Design the long side member of a rectangular table frame, 2,940 x 1,000 mm outside. It meets two end members of 50.8 mm square tube at right angles, flush on all faces, with its outer corners 1,470 mm either side of its middle. In the worst position it spans between posts centred 829.4 mm either side of the middle, and cross members bear on it with 600 N each at the middle and 481.5 mm either side. The heated plate above is levelled separately and is much stiffer, so strength governs here. It works indoors, near a table at 200 °C but insulated from it. Each table has four, so 80 are needed a year.

Flush joints with 50.8 mm members settle the outside size, so I take the same square tube with a 3 mm wall, in S235, which welds readily. Treating the span as pin-ended, the moment is 600 x 348 + 300 x 829 = 457 N m. With a section modulus of about 8,200 mm³, that is 56 MPa, far below the 235 MPa yield.

Both ends are sawn at 45°, so the outer side is 2,940 mm long and the inner 2,838.4 mm. The mitre closes the tube's open end and leaves no cap to weld on. Because welding seals the tube, a 4 mm hole in its underside, 161 mm from the middle, lets the hot air out. Sawing and one drilled hole need no tooling. The welded frame is painted.

CAD program (CadQuery, mm):

```python
"""Long rail."""

import cadquery as cq

TUBE, TUBE_WALL, TUBE_R = 50.8, 3, 5
FRAME_L = 2940
END_X = (FRAME_L - TUBE) / 2
BAY = END_X / 3
WELD_VENT, WELD_VENT_END = 4, 80


def square_tube(length):
    bore = TUBE - 2 * TUBE_WALL
    outer = cq.Workplane("XY").box(length, TUBE, TUBE).edges("|X").fillet(TUBE_R)
    inner = cq.Workplane("XY").box(length, bore, bore).edges("|X").fillet(TUBE_R - TUBE_WALL)
    return outer.cut(inner)


def mitred_tube(length):
    """The long side looks to -y."""
    mid = (length - TUBE) / 2
    mitres = (
        cq.Workplane("XY")
        .polyline([
            (-mid - TUBE, -TUBE),
            (mid + TUBE, -TUBE),
            (mid - TUBE, TUBE),
            (-mid + TUBE, TUBE),
        ])
        .close()
        .extrude(TUBE, both=True)
    )
    return square_tube(length + TUBE).intersect(mitres)


tube = mitred_tube(FRAME_L)
length = BAY

vent = (
    cq.Workplane("XY")
    .center(length / 2 - WELD_VENT_END, 0)
    .circle(WELD_VENT / 2)
    .extrude(-TUBE)
)

result = tube.cut(vent)
```
